An infrared range sensor looks forward from under a 4 mm deck of a small rover. It needs a mount at each of its two ears.

The sensor weighs 4 g. Its ear holes are for M3 and 37 mm apart, level with the middle of its body. The body is 29.5 mm wide and 13 mm high, and reaches 3.5 mm behind the ears' front; the ears are 1.5 mm thick. Keep its top at least 1 mm below the deck. The deck can have M3 clearance holes straight above the mounts, and we stock M3 screws of 6 and 8 mm.

The sensor is fitted from the front, after the deck is in place, so there is no reaching behind for a nut. We need 400 of these a year, for dry indoor use.

Since nobody can hold a nut behind the sensor, the mount itself must carry the threads. That calls for metal, and a sawn length of 6 mm square 6061-T6 bar needs only drilling and tapping. It is anodised black.

With the posts 37 mm apart, 6 mm bar leaves 0.75 mm on each side of the 29.5 mm body, which sits partly between them. The cross hole is tapped M3 right through, 8 mm below the deck. Half the body is 6.5 mm, so its top clears the deck by 1.5 mm. A 6 mm screw through the 1.5 mm ear gets 4.5 mm of thread.

From above, the post is tapped M3 to 5.5 mm. An 8 mm screw through the deck uses 4 mm of that. The tapping drill runs on into the cross hole, which gives the tap room to run out. At 12 mm long, the post keeps 2.5 mm of metal under the cross hole.

CAD program (OpenSCAD, mm):

```openscad
// Sensor post. Hangs under the deck; tapped M3 from above and across.

$fn = 96;

SENSOR_DROP = 8;
SENSOR_POST_W = 6;
SENSOR_POST_L = 12;
SENSOR_POST_THREAD = 5.5;

eps = 0.01;

// Opens at z = 0 and goes down.
module hole(r, depth) {
    translate([0, 0, -depth])
        cylinder(r = r, h = depth + eps);
}

module post() {
    difference() {
        translate([-SENSOR_POST_W / 2, -SENSOR_POST_W / 2, -SENSOR_POST_L])
            cube([SENSOR_POST_W, SENSOR_POST_W, SENSOR_POST_L]);
        hole(1.5, SENSOR_POST_THREAD);
        hole(1.25, SENSOR_DROP);
        translate([0, 0, -SENSOR_DROP])
            rotate([90, 0, 0])
                cylinder(r = 1.5, h = SENSOR_POST_W + 2 * eps, center = true);
    }
}

post();
```
